Two of these carry a 243 kg battery drawer that rolls sideways out of a cart by at least 1,100 mm and must then stop. Distances run inward from the hatch plate's back and down from the guide channel's top: the tray's wall lies at 554 to 1,036, with its top 20 down; the channel has 40 mm of clear height, from 5 to 45 down, and ends at 1,582; rollers of 35 mm with 16 mm studs run in it. The cart's skirt is 8 mm thick, from 0 to 8; its opening ends 19 mm from the tray's wall, and is wider only above 45 down, for the rollers. When shut, the front must rest on a fixed roller centred at 38, its top 84 down, and be level over the last 18 mm, where a plug engages. Only 17 mm is free between tray and channel; 200 a year.

The 17 mm gap rules out a folded section, so the arm is a flat S235 bar shape, 15 thick and 70 deep, laser-cut with its ramp.

Two rollers do the work, 400 mm apart. The front one, at 1,125, bears down on the channel and the rear one, at 1,525, bears up. Pulled out, half the drawer hangs 330 mm beyond the front roller: 1.2 kN × 330 mm on the section through both its holes gives about 47 MPa.

The front end is 8 mm deeper. The arm clears the fixed roller while it travels, then climbs it over a 120 mm ramp. The last 65 mm are flat, so the drawer is level about 24 mm before home, ahead of the plug.

A tapped M10 hole at 1,125 takes a stop screw, whose 16 mm head meets the skirt after 1,109 mm.

The part in FreeCAD (millimetres):

```python
"""Tray arm. x runs inward and y up: the hatch plate's back is at x = -795, the guide channel's top at y = 467."""

import math

import FreeCAD as App
import Part
from FreeCAD import Vector

RAIL_H = 107
DECK_W = 1600
DECK_T = 10
DECK_LIP = 5
DECK_Z = RAIL_H + 490
UNDER_Z = DECK_Z - DECK_T
SKIRT_X = DECK_W / 2 - DECK_LIP
BEAM_H = 120
BEAM_Z = UNDER_Z - BEAM_H
RUNNER_H = 50
RUNNER_T = 5
TRACK_ROLLER = (35, 19.6)
ROLLER_STUD = (16, 32.5)
ARM_H, ARM_T, ARM_TOP, ARM_END = 70, 15, BEAM_Z - 6, 755
RAMP_RISE, RAMP_L, RAMP_FLAT = 8, 120, 65  # under each arm: it climbs a roller on the skirt, and levels the drawer before the plug engages
ARM_ROLLERS = [(330, BEAM_Z - RUNNER_H + RUNNER_T + TRACK_ROLLER[0] / 2), (730, BEAM_Z - RUNNER_T - TRACK_ROLLER[0] / 2)]  # x, y: they bear down and up
ARM_STOP = (330, BEAM_Z - RUNNER_H - 14)  # a screw's head meets the skirt after 1109, with every battery and the fuse outside


def outline(points):
    """A polygon of (u, v) or (u, v, corner radius)."""
    corners = [Vector(p[0], p[1], 0) for p in points]
    bends = []
    for i, p in enumerate(points):
        corner = corners[i]
        if len(p) == 2:
            bends.append([corner])
            continue
        radius = p[2]
        back = (corners[i - 1] - corner).normalize()
        ahead = (corners[(i + 1) % len(corners)] - corner).normalize()
        half = back.getAngle(ahead) / 2
        start = corner + back * (radius / math.tan(half))
        middle = corner + (back + ahead).normalize() * (radius / math.sin(half) - radius)
        end = corner + ahead * (radius / math.tan(half))
        bends.append([start, middle, end])
    edges = []
    for i, bend in enumerate(bends):
        if len(bend) == 3:
            edges.append(Part.Arc(*bend).toShape())
        edges.append(Part.LineSegment(bend[-1], bends[(i + 1) % len(bends)][0]).toShape())
    return Part.Face(Part.Wire(edges))


low, ramp = ARM_TOP - ARM_H, RAMP_FLAT - SKIRT_X
arm = outline([(-SKIRT_X, ARM_TOP), (-SKIRT_X, low - RAMP_RISE), (ramp, low - RAMP_RISE, 100), (ramp + RAMP_L, low), (ARM_END, low, 10), (ARM_END, ARM_TOP, 10)]).extrude(Vector(0, 0, ARM_T))
for x, y in ARM_ROLLERS:
    arm = arm.cut(Part.makeCylinder(ROLLER_STUD[0] / 2, ARM_T, Vector(x, y, 0)))
arm = arm.cut(Part.makeCylinder(10 / 2, ARM_T, Vector(*ARM_STOP, 0)))

result = arm
Part.show(result)
```
